- Job: one of three planets that roll between sun and fixed ring in a 5:1 gearbox. 4,500 a year, three per gearbox.
- Sun: 18 teeth, module 0.6, 20°, full tooth thickness. Ring: 72 teeth, with gaps 0.015 mm wide of nominal.
- Pin: 7.02 mm across, 13.5 mm from the sun's axis. Fourteen loose needles, 2 x 11.8 mm, run round it and need 0.005 mm of play on the diameter.
- Carrier: its walls are 13.2 mm apart, with a 0.5 mm washer, 13 mm outside, against each.
- Backlash from both meshes: about 7 arcmin at the output, at most.
- Load in an emergency stop: 50 Nm/(3 x 0.0135 m) = 1,235 N on the pin, half from each mesh. It reverses with the drive.
- Turns at 1,600 rpm on its pin for 10,000 h in its first grease, in any position.

To fit between sun and ring on a 13.5 mm orbit, the planet needs 27 teeth: 0.6 x (18 + 27)/2 = 13.5.

The needles run directly in its bore, which is 7.02 + 2 x 2 + 0.005 = 11.025 mm. That leaves 1.8 mm of rim under the 14.7 mm root circle, more than the 1.35 mm tooth height. The bore therefore has to be as hard as the teeth. 31CrMoV9 is hobbed in the tempered state and then nitrided, which hardens both. With no quench the teeth keep their form and need no grinding. The bore is honed to hold the needles' play, and the end faces are ground because they run on the washers.

The width is 12 mm: it covers the needles and leaves 0.2 mm of end play between the washers.

The teeth are 0.02 mm thin. The meshes then have 0.020 and 0.035 mm of play, and 0.055/(2 x 13.5) rad is 7.0 arcmin at the output. The tooth ends are chamfered 0.5 mm, so the planet slides into mesh.

The model, in CadQuery:

```python
"""Planet."""

import cadquery as cq
from math import acos, cos, degrees, pi, radians, sin, tan

EDGE = 0.5
PRESS = 0.02
MODULE, PRESSURE_ANGLE = 0.6, 20
PLANET_TEETH = 27
BACKLASH = 0.02
PLANET_W = 12
PIN_HOLE = 7
PIN_D = PIN_HOLE + PRESS
NEEDLE_D = 2
NEEDLE_PLAY = 0.005
PLANET_BORE = PIN_D + 2 * NEEDLE_D + NEEDLE_PLAY


def tooth(teeth, root, tip, backlash=0):
    """Five points up each involute flank of the tooth on +x, as (radius, degrees)."""
    base = MODULE * teeth / 2 * cos(radians(PRESSURE_ANGLE))
    involute = lambda r: tan(acos(min(base / r, 1))) - acos(min(base / r, 1))
    half = (pi / 2 - backlash / MODULE) / teeth + involute(MODULE * teeth / 2)
    start = max(base, root + 0.1)
    radii = [root] + [start + (tip - start) * k / 4 for k in range(5)]
    return [(r, degrees(half - involute(r))) for r in radii]


def polar(r, angle):
    return r * cos(radians(angle)), r * sin(radians(angle))


def spur_outline(teeth, flank):
    (root, root_half), tip = flank[0], flank[-1][0]
    pitch = 360 / teeth
    outline = cq.Workplane("XY").moveTo(*polar(root, -root_half))
    for k in range(teeth):
        angle = k * pitch
        rise, fall = ([polar(r, angle + side * half) for r, half in flank] for side in (-1, 1))
        outline = (
            outline.lineTo(*rise[1])
            .spline(rise[2:], includeCurrent=True)
            .threePointArc(polar(tip, angle), fall[-1])
            .spline(fall[-2:0:-1], includeCurrent=True)
            .lineTo(*fall[0])
            .threePointArc(polar(root, angle + pitch / 2), polar(root, angle + pitch - root_half))
        )
    return outline.close()


def spur_gear(teeth, width, lead, backlash=0):
    """The teeth are chamfered at both ends, to slide into mesh."""
    root, tip, over = MODULE * (teeth / 2 - 1.25), MODULE * (teeth / 2 + 1), 0.1
    profile = spur_outline(teeth, tooth(teeth, root, tip, backlash))
    return (
        cq.Workplane("XY")
        .cylinder(width, tip + over)
        .edges("%CIRCLE")
        .chamfer(lead + over)
        .intersect(profile.extrude(width, both=True))
    )


planet = (
    spur_gear(PLANET_TEETH, PLANET_W, EDGE, BACKLASH)
    .faces(">Z")
    .workplane(origin=(0, 0, 0))
    .hole(PLANET_BORE)
)

result = planet
```
